A robot's elbow turns in a fork, and this part is the fork's removable side, fitted after the forearm's housing has gone in. Measure from the elbow's axis back along the arm, on the inner face. The arm offers six M6 threads at 260 (±22), 180 (±15) and 163 (±21) mm, and 8 mm pins standing 6 mm proud at 242 and 164 mm. Its face ends at a step at 276 mm, where this side takes up the arm's outer shape.

At the axis a bearing pin with an 83 mm seat, 8 mm long, comes in from outside. Its 96 mm flange takes four M3 on a 90 mm circle. A 4 mm gauge pin passes through at 56 mm. The housing turns 1 mm inside the inner face. A domed cover lies on the outer face, 20 mm further out; its rim runs 63 mm round the axis and 47 mm round a point at 160 mm, with eight M4 screws 7 mm inside it. The joint must hold 310 N m in its own plane, and 710 N m at peak. We fit 80 a year.

Taking the side off must not disturb the elbow's alignment, so pins place it and screws clamp it. One pin enters a hole and the other a slot pointing at it, so small errors in their spacing don't jam. The bearing pin goes in before the screws are tightened, and lines everything up.

At 12.4 kN each and 44 mm mean radius, the six screws hold 6 × 12.4 × 0.15 × 0.044 = 0.49 kN m by friction. That covers the steady 310 N m. At peak the pins take the other 220 N m over their 78 mm spacing, nearly 3 kN each. The heads bear on faces only 9.4 mm across and press about 350 MPa on the casting, which is more than A356 can be trusted to bear: as drawn, they may sink in and lose their grip. Before it is made, the counterbores must grow from 11 to 13 mm, for hardened washers of 12 mm, which bring this down to about 160 MPa. The tightening still needs a trial.

The plate is 20 mm thick at the elbow and thins to about 7 mm at its other end. Under the cover it is hollowed to a 10 mm floor. Screw heads sink until 6 mm is left below them.

It is a sand casting in A356 with a flat back, which needs no core, milled on both faces.

CAD program (CadQuery, mm):

```python
"""Fork cheek. x runs along the arm toward the elbow, whose axis stands at x = 560, y = 0; the inner face lies on z = -60 and the outer on z = -80."""

import math
import cadquery as cq

LEAD = 0.5  # lead-in chamfer
STOCK = 3
DOWEL_D = 4
PIN_D, PIN_L, PIN_SEAT, PIN_FIT = 8, 16, 10, 0.01  # hardened locating pins, how deep they are pressed in, and their oversize (m6)
PIN_PLAY, PIN_SLOT = 0.02, 1  # a pin's play across a slot; by how much a slot is longer than wide
LINK_ARM = 560
LINK_ROWS = [(-78, -78, 78, 95, 4), (12, -77, 77, 95, 4), (55, -66, 66, 82, 4), (110, -58, 52, 66, 4.5), (190, -52, 39, 62, 5), (270, -46, 41, 65, 5),
             (320, -46, 46, 74, 4.6), (375, -57, 57, 96, 4), (440, -65, 65, 102, 4), (548, -73, 73, 102, 4), (634, -74, 74, 102, 4)]
LINK_FOOT, LINK_HEAD, LINK_SIDE, LINK_FORK, CHEEK_START = 78, 74, 80, 60, 284
COVER_RIM = ((LINK_ARM, 63), (400, 47))  # x and radius of each end
COVER_SCREWS = ((616, 0), (570, 55.1), (492.5, 49.5), (415, 41.7), (360, 0), (415, -41.7), (492.5, -49.5), (570, -55.1))
CHEEK_SCREWS, CHEEK_INNER_SCREWS = [(300, 22), (300, -22)], [(380, 15), (380, -15), (397, 21), (397, -21)]  # the inner ones lie under the cover
CHEEK_DOWELS = ((318, 0), (396, 0))
CHEEK_GRIP = 6
TRUNNION_SEAT, TRUNNION_LENGTH, TRUNNION_FLANGE = 83, 8, 96
TRUNNION_PCD, TRUNNION_BOLT, TRUNNION_GAUGE = 90, 3, 56
CHEEK_FLOOR = TRUNNION_LENGTH + 2


def section(x, y0, y1, high, n, slope):
    """A full oval across X that leans in from the parting by slope, the draft."""
    y, half, edges = (y0 + y1) / 2, (y1 - y0) / 2, []
    lean = min(slope * high, 0.6 * half)
    turns = [k * math.pi / 400 for k in range(401)]
    rise = [abs(math.sin(t)) ** (2 / n) if 0 < k < 400 else 0 for k, t in enumerate(turns)]
    for top in (high, -high):
        fine = [(x, y + (half - lean * r) * math.copysign(abs(math.cos(t)) ** (2 / n), math.cos(t)), top * r) for t, r in zip(turns, rise)]
        run = [0]
        for a, b in zip(fine, fine[1:]):
            run.append(run[-1] + math.dist(a, b))
        points = [cq.Vector(*fine[0])]
        for k in range(1, 16):
            s = run[-1] * k / 16
            i = sum(r <= s for r in run) - 1
            a, b = cq.Vector(*fine[i]), cq.Vector(*fine[i + 1])
            points.append(a + (b - a) * ((s - run[i]) / (run[i + 1] - run[i])))
        points.append(cq.Vector(*fine[-1]))
        tangents = [cq.Vector(0, -lean, side * top).normalized() * (run[-1] / 16) for side in (1, -1)]
        edges.append(cq.Edge.makeSpline(points, tangents=tangents, parameters=list(range(17)), scale=False))
    return cq.Wire.assembleEdges(edges)


def barrel_end(row, depth):
    """Rows that close an end as a barrel about Z."""
    x, y0, y1, high, n = row
    y = (y0 + y1) / 2
    return [(x + depth * (1 - math.sqrt(1 - f * f)), y + (y0 - y) * f, y + (y1 - y) * f, high * (1 - (1 - f) ** 4 * 1.1), n)
            for f in (0.12, 0.2, 0.3, 0.4, 0.5, 0.6, 0.7, 0.8, 0.87, 0.93, 0.97, 0.99, 1)]


def even(rows, count=36):
    """Rows at even steps, on curves that pass through the given ones without overshoot."""
    steps = [math.hypot(b[0] - a[0], max(abs(v - u) for u, v in zip(a[1:4], b[1:4]))) for a, b in zip(rows, rows[1:])]
    rates = [[(v - u) / h for u, v in zip(a, b)] for a, b, h in zip(rows, rows[1:], steps)]
    slopes = [rates[0], *([2 * p * q / (p + q) if p * q > 0 else 0 for p, q in zip(a, b)] for a, b in zip(rates, rates[1:])), rates[-1]]
    out = []
    for i in range(count):
        s, k = i * sum(steps) / (count - 1), 0
        while k < len(steps) - 1 and s > steps[k]:
            s, k = s - steps[k], k + 1
        t, h = s / steps[k], steps[k]
        out.append([(1 + 2 * t) * (1 - t) ** 2 * a + t * (1 - t) ** 2 * h * p + t * t * (3 - 2 * t) * b + t * t * (t - 1) * h * q
                    for a, b, p, q in zip(rows[k], rows[k + 1], slopes[k], slopes[k + 1])])
    return out


def body(rows, start, end):
    """A smooth solid through rows; start and end are the radii of barrel ends."""
    rows = even(barrel_end(rows[0], start) + rows[1:-1] + barrel_end(rows[-1], -end)[::-1])
    near = zip([rows[0], *rows], [*rows[1:], rows[-1]])
    steep = [min(math.hypot(1, max(abs(b[1] - a[1]), abs(b[2] - a[2])) / (b[0] - a[0])), 4) for a, b in near]
    return cq.Solid.makeLoft([section(*row, math.tan(math.radians(1.5)) * s) for row, s in zip(rows, steep)])


def cover_outline(inset, z):
    """The outline that wraps the two ends of the cover's rim."""
    (x0, r0), (x1, r1) = COVER_RIM
    c = (r0 - r1) / (x0 - x1)
    s = math.sqrt(1 - c * c)
    r0, r1 = r0 - inset, r1 - inset
    return (
        cq.Workplane("XY", origin=(0, 0, z))
        .moveTo(x0 - c * r0, -s * r0)
        .threePointArc((x0 + r0, 0), (x0 - c * r0, s * r0))
        .lineTo(x1 - c * r1, s * r1)
        .threePointArc((x1 - r1, 0), (x1 - c * r1, -s * r1))
        .close()
        .val()
    )


def blind_hole(d, depth, core, deep):
    """A tapped or reamed hole down from z = 0, with the drill's core and tip below it."""
    return (
        cq.Workplane("XZ")
        .polyline([(0, 0), (d / 2, 0), (d / 2, -depth), (core / 2, -depth), (core / 2, -deep), (0, -deep - 0.18 * core)])
        .close()
        .revolve(360, (0, 0), (0, 1))
    )


inner = cq.Workplane("XY", origin=(0, 0, -LINK_FORK))
outer = cq.Workplane(cq.Plane(origin=(0, 0, -LINK_SIDE), xDir=(1, 0, 0), normal=(0, 0, -1)))

# The slice of the link between the two faces, with a leaning end
lean = 0.8 / (LINK_SIDE - LINK_FORK + 2 * STOCK)
blank = (
    cq.Workplane("XZ")
    .polyline([(CHEEK_START + 0.8 + lean * STOCK, -LINK_FORK), (700, -LINK_FORK),
               (700, -LINK_SIDE), (CHEEK_START + 1.6 - lean * STOCK, -LINK_SIDE)])
    .close()
    .extrude(100, both=True)
)
cheek = cq.Workplane(obj=body(LINK_ROWS, LINK_FOOT, LINK_HEAD)).intersect(blank)

# Drafted pocket under the cover
pocket = cq.Solid.makeLoft(
    [cover_outline(13, -LINK_SIDE - STOCK - 1), cover_outline(14, -LINK_FORK - CHEEK_FLOOR)], True
)
cheek = cheek.cut(cq.Workplane(obj=pocket))

# Trunnion seat and flange
seat_z, seat_r, flange_r = -LINK_FORK - TRUNNION_LENGTH, TRUNNION_SEAT / 2, (TRUNNION_FLANGE + 1) / 2
trunnion = (
    cq.Workplane("XZ", origin=(LINK_ARM, 0, 0))
    .polyline([(0, -LINK_SIDE), (flange_r, -LINK_SIDE), (flange_r, seat_z), (seat_r + LEAD, seat_z),
               (seat_r, seat_z + LEAD), (seat_r, -LINK_FORK + 1), (0, -LINK_FORK + 1)])
    .close()
    .revolve(360, (0, 0), (0, 1))
)
cheek = cheek.cut(trunnion)
cheek = (
    cheek.copyWorkplane(inner)
    .center(LINK_ARM, 0)
    .polarArray(TRUNNION_PCD / 2, 45, 360, 4)
    .hole(TRUNNION_BOLT)
)
cheek = cheek.copyWorkplane(inner).pushPoints([(LINK_ARM - TRUNNION_GAUGE, 0)]).hole(DOWEL_D)

# Screws that hold the cheek
cheek = (
    cheek.copyWorkplane(outer)
    .pushPoints(CHEEK_SCREWS + CHEEK_INNER_SCREWS)
    .cboreHole(6.6, 11, LINK_SIDE - LINK_FORK - CHEEK_GRIP)
)

# For two locating pins: the hole fixes the place, and the slot, which points at it, the direction
pin_depth = PIN_L - PIN_SEAT + 0.3
slot_width = PIN_D + PIN_FIT + PIN_PLAY
cheek = (
    cheek.copyWorkplane(inner)
    .pushPoints([CHEEK_DOWELS[0]])
    .slot2D(slot_width + PIN_SLOT, slot_width)
    .cutBlind(-pin_depth)
)
pin_hole = blind_hole(PIN_D, pin_depth, PIN_D - 0.2, pin_depth + 1)
cheek = cheek.cut(pin_hole.translate((*CHEEK_DOWELS[1], -LINK_FORK)))

# M4 threads for the cover
cover_thread = blind_hole(4, 9.5, 3.3, 10.9).rotate((0, 0, 0), (1, 0, 0), 180)
for x, y in COVER_SCREWS:
    cheek = cheek.cut(cover_thread.translate((x, y, -LINK_SIDE)))

result = cheek
```
